- A hollow cast robot arm has two round openings left by its sand core. This part closes one of them for good.
- Opening: 50 mm across, in the middle of a machined boss 88 mm across.
- Threads: four M5 on a 70 mm circle, at 0, 90, 180 and 270°.
- A rubber gasket 2 mm thick lies between; it should be squeezed to 1.6.
- No pressure inside and no outside load, only the screws' pull.
- Paint mist settles on it and is wiped off with solvent.
- 600 needed a year.

Nothing pushes on this cap, so it only has to stay flat while four screws squeeze the gasket by 0.4 mm. A 2 mm disc of stainless 304 does that, and it needs no paint where solvent is used. It is cut by laser from sheet.

The disc is 88 across, like the boss, so there is no ledge to collect paint. Holes of 5.5 on the 70 circle leave 6.2 mm of metal to the rim. Inside them, 7.2 mm of gasket remains between each screw hole and the opening, enough for an unbroken sealing band. The cap has no front or back, so it cannot be fitted the wrong way round.

The part in CadQuery (millimetres):

```python
"""Core cap."""

import cadquery as cq

CLEAR = {5: 5.5}
SHEET = 2
CORE_CAP_D = 88

result = (
    cq.Workplane("XY")
    .circle(CORE_CAP_D / 2)
    .extrude(SHEET)
    .faces(">Z")
    .workplane(origin=(0, 0, SHEET))
    .polarArray(70 / 2, 0, 360, 4)
    .hole(CLEAR[5])
)
```
